This piece cages the eight magnets in one half of a fidget slider and forms its rim. The magnets should stay visible.

Take z = 0 as the plate it lies on (46.8 x 28.8 mm), y lengthwise. The magnets, 6 mm across, stand at x ±7.6, y ±5.85 and ±17.55, in pockets 1 mm deep, with their tops at z 1.5. They may rattle but never escape.

A cross-shaped inlay clamps the frame to the plate. Its keel, 4.2 x 34.8 mm, presses down at z 1.0. Spigots of 3.6 mm pass below it at x 0, y 0 and ±15.5. Its end noses locate the frame within 0.05 mm: 3 mm wide at y ±17.7, 1.6 mm at ±19.4 (corners R0.9 and R1), undersides at z 3.1. Its arms reach x ±10.1; beyond x ±7 they fill y -2.3 to 2.3 and ±9.5 to ±13.4, from z 3.1 up, and the frame must clear them.

A thumb pad presses with up to 100 N. Expect sweat. Stay within 55 x 35 mm and below z 6.8. Quantity: 400 a year.

Titanium grade 2 is non-magnetic and takes sweat uncoated. The top is milled from flat bar, then the underside in soft jaws.

A rim of 48 x 30 mm carries eight tapering claws, one to each magnet, so most of each disc stays in view. Their feet are at z 1.7. A magnet can rise 0.2 mm, far less than its 1 mm pocket. A ball cutter arches the claws from below, leaving about 1.5 x 1.8 mm at the thinnest. At a yield of 275 MPa that carries some 60 N at the foot, so the 100 N must be shared with the rim and the inlay, as a thumb pad does.

A web 1 mm thick fills the space under the keel, so the screws clamp solid metal. It widens to 5.4 mm eyes round 3.8 mm holes for the spigots. Lugs at both ends carry notches that follow the noses at 0.05 mm. Their floors, at z 2.9, stay clear so that only the keel bears. The outer shoulder is rounded at 3 mm for the hand.

The model, in FreeCAD:

```python
"""Frame."""

from math import cos, exp, hypot, radians, sin, sqrt, tan
import FreeCAD as App
import Part
from FreeCAD import Vector

LENGTH, WIDTH, CORNER_R, SIDE_R = 48, 30, 5.8, 220  # the long sides are bowed
MAGNET_H = 2.5
PITCH, COLUMN = 11.7, 7.6  # one click; centre line to a column of magnets
PLATE_T = 2.2
FLOOR = 1.2  # sets the click: the halves pull together with 16 N, and a push of 9 N moves them
SCREW_PITCH = 15.5
SCREWS = [(0, k * SCREW_PITCH) for k in (-1, 0, 1)]
SEAT_D = 3.8
RIM_H, SWELL, SWELL_W, SHOULDER_R = 4.7, 0.8, 3.2, 3  # the rim swells at each claw
WINDOW_L, WINDOW_W, WINDOW_EDGE_R, ROOT_R, FRAME_BREAK = 43.6, 25.2, 0.3, 0.9, 0.3
CLAW_TIP_W, CLAW_PAST, CLAW_R, ARCH_Z = 1.2, 0.6, 2.8, 3.7
CLAW_GAP, FOOT_R = 0.2, 0.9
FOOT_Z = FLOOR + MAGNET_H + CLAW_GAP - PLATE_T
QUARTER = [(0.5 * PITCH, 0, 5, 4.8), (1.5 * PITCH, 34, 8, 4.1)]
# x, y, heading, taper, reach
CLAWS = [(sx * COLUMN, sy * y, sy * (heading if sx > 0 else 180 - heading), taper, reach)
         for sx in (1, -1) for sy in (1, -1) for y, heading, taper, reach in QUARTER]
LUG_W, LUG_R, LUG_BEVEL, BEVEL_RUN = 4.8, 3.5, 0.5, 0.3
LUG_Y, WEB_T = 17.5, 1  # a web joins the lugs, and is clamped between plate and inlay
EYE_D, EYE_R = 5.4, 2  # the web widens round each spigot
NOTCH_Z, NOSE_PLAY = 2.9, 0.05  # the notch locates the nose, which clears its floor
SHOULDER_Y = 17.7
NOSE = [(1.5, SHOULDER_Y, 0.9), (0.8, 19.4, 1)]
UP = Vector(0, 0, 1)


def barrel(length, width):
    """A rectangle with bowed long sides."""
    end = width / 2 - SIDE_R + sqrt(SIDE_R**2 - (length / 2) ** 2)
    a, b = Vector(end, -length / 2, 0), Vector(end, length / 2, 0)
    c, d = Vector(-end, length / 2, 0), Vector(-end, -length / 2, 0)
    return Part.Face(Part.Wire([
        Part.Arc(a, Vector(width / 2, 0, 0), b).toShape(),
        Part.LineSegment(b, c).toShape(),
        Part.Arc(c, Vector(-width / 2, 0, 0), d).toShape(),
        Part.LineSegment(d, a).toShape(),
    ]))


def round_uprights(solid, radius, chosen):
    """Fillet the upright edges whose middle is chosen."""
    edges = [e for e in solid.Edges
             if isinstance(e.Curve, Part.Line) and abs(e.Curve.Direction.z) > 0.999
             and chosen(e.CenterOfMass)]
    return solid.makeFillet(radius, edges)


def notch_room():
    """The room for the two noses of the inlay."""
    quarter = [(LUG_W, SHOULDER_Y, ROOT_R), *NOSE]
    corners = [Vector(sx * x, sy * y, 0) for sx, sy in ((1, 1), (-1, 1), (-1, -1), (1, -1))
               for x, y, _ in quarter[::sx * sy]]
    block = Part.Face(Part.makePolygon(corners + corners[:1])).extrude(UP * RIM_H)
    for x, y, r in quarter:
        block = round_uprights(block, r, lambda p: hypot(abs(p.x) - x, abs(p.y) - y) < 1e-4)
    outline = min(block.Faces, key=lambda f: f.CenterOfMass.z)
    return outline.makeOffset2D(NOSE_PLAY).extrude(UP * RIM_H).translated(UP * NOTCH_Z)


def window_room():
    """The opening of the frame above its web, round the lugs and claws."""
    height = 2 * RIM_H
    room = barrel(WINDOW_L, WINDOW_W).extrude(UP * height)
    for y in (LUG_Y, -LUG_Y - LUG_W):
        room = room.cut(Part.makeBox(LUG_W, LUG_W, height, Vector(-LUG_W / 2, y, 0)))
    room = round_uprights(room, LUG_R, lambda p: abs(p.x) < LUG_W and abs(p.y) > LUG_Y + 1)
    for x, y, heading, taper, reach in CLAWS:
        tip, run = CLAW_TIP_W / 2, 2 * reach
        root = tip + (run + CLAW_PAST) * tan(radians(taper))
        points = [(-CLAW_PAST, tip), (-CLAW_PAST, -tip), (run, -root), (run, root), (-CLAW_PAST, tip)]
        claw = Part.Face(Part.makePolygon([Vector(px, py, 0) for px, py in points])).extrude(UP * height)
        room = room.cut(claw.rotated(Vector(0, 0, 0), UP, heading).translated(Vector(x, y, 0)))
    return round_uprights(room, ROOT_R, lambda p: abs(p.x) > COLUMN + 2)


def rim_top(x, y):
    """The height of the frame, which swells round the root of each claw."""
    roots = [(cx + reach * cos(radians(a)), cy + reach * sin(radians(a))) for cx, cy, a, _, reach in CLAWS]
    return RIM_H + SWELL * sum(exp(-(hypot(x - rx, y - ry) / SWELL_W) ** 2) for rx, ry in roots)


def lug_bevels():
    """The cutters for the 45 degree bevel of each lug's flank."""
    x, y, r = LUG_W / 2 + LUG_R, WINDOW_L / 2 - LUG_R, LUG_R - LUG_BEVEL
    w = 2 * LUG_BEVEL + SWELL
    start, end = LUG_Y - 1, x + BEVEL_RUN
    top, depth = RIM_H + SWELL, SWELL + 1.5 * LUG_BEVEL
    foot = w - depth
    points = [(-w, top), (w, top), (foot, top - depth), (-foot, top - depth), (-w, top)]
    section = Part.Face(Part.makePolygon([Vector(x - r + px, y, pz) for px, pz in points]))
    centre, last = Vector(x, y, 0), Vector(end, y + r, top - depth)
    flank = section.extrude(Vector(0, start - y, 0))
    bend = section.revolve(centre, Vector(0, 0, -1), 90)
    run = section.rotated(centre, UP, -90).extrude(Vector(BEVEL_RUN, 0, 0))
    tail = Part.makeCone(foot, w, depth, last, UP, 180).rotated(last, UP, -90)
    right = flank.multiFuse([bend, run, tail])
    left = right.mirror(Vector(0, 0, 0), Vector(1, 0, 0))
    return [right, left] + [s.mirror(Vector(0, 0, 0), Vector(0, 1, 0)) for s in (right, left)]


def top_face(height):
    """A smooth face of that height, a little larger than the slider."""
    grid = [[Vector(x, y, height(x, y)) for x in range(-18, 19, 2)] for y in range(-26, 27, 2)]
    surface = Part.BSplineSurface()
    surface.interpolate(grid)
    return surface.toShape()


window = window_room()
frame = round_uprights(barrel(LENGTH, WIDTH).extrude(UP * (2 * RIM_H)), CORNER_R, lambda p: True)
frame = frame.cut(top_face(rim_top).extrude(UP * (2 * RIM_H)))
frame = frame.makeFillet(SHOULDER_R, max(frame.Faces, key=lambda f: f.CenterOfMass.z).Edges)
frame = frame.makeChamfer(FRAME_BREAK, min(frame.Faces, key=lambda f: f.CenterOfMass.z).Edges)
frame = frame.cut(window)

# Each claw rolls down onto its magnet; the edge that the thumb meets is rounded along rim and claws
tips = [Vector(x - CLAW_PAST * cos(radians(a)), y - CLAW_PAST * sin(radians(a)), RIM_H)
        for x, y, a, _, _ in CLAWS]
frame = frame.makeFillet(
    CLAW_R, [min(frame.Edges, key=lambda e: e.CenterOfMass.distanceToPoint(tip)) for tip in tips]
)


def on_brink(edge):
    """Whether the edge is part of the upper edge of the window."""
    if isinstance(edge.Curve, Part.Line):
        return False
    p = edge.discretize(3)[1]
    return (p.z > RIM_H / 2 and abs(p.x) > COLUMN
            and window.distToShape(Part.Vertex(p))[0] < 0.01)


frame = frame.makeFillet(WINDOW_EDGE_R, [e for e in frame.Edges if on_brink(e)])

# The arches under the claws
for x, y, heading, _, reach in CLAWS:
    c, s, spring = cos(radians(heading)), sin(radians(heading)), ARCH_Z - (reach - FOOT_R) / 2
    points = [Vector(x - c * r, y - s * r, z) for r, z in [
        (FOOT_R, spring), (FOOT_R, FOOT_Z), (0, FOOT_Z), (0, -1), (reach, -1), (reach, spring)]]
    middle = (reach + FOOT_R) / 2
    crown = Part.Arc(points[-1], Vector(x - c * middle, y - s * middle, ARCH_Z), points[0])
    profile = Part.Wire(Part.makePolygon(points).Edges + [crown.toShape()])
    frame = frame.cut(Part.Face(profile).revolve(Vector(x, y, 0), UP, 360))

# The web, and the notches and bevels of the lugs
web_l = 2 * LUG_Y + EYE_D
web = Part.makeBox(LUG_W, web_l, WEB_T, Vector(-LUG_W / 2, -web_l / 2, 0))
web = web.multiFuse(
    [Part.makeCylinder(EYE_D / 2, WEB_T, Vector(x, y, 0)) for x, y in SCREWS]
).removeSplitter()
web = round_uprights(web, EYE_R, lambda p: abs(p.y) < LUG_Y and abs(p.x) < EYE_D / 2 - 0.1)
for x, y in SCREWS:
    web = web.cut(Part.makeCylinder(SEAT_D / 2, WEB_T + 2, Vector(x, y, -1)))
frame = frame.fuse(web).cut(notch_room())
for bevel in lug_bevels():
    frame = frame.cut(bevel)

result = frame.removeSplitter()
Part.show(result)
```
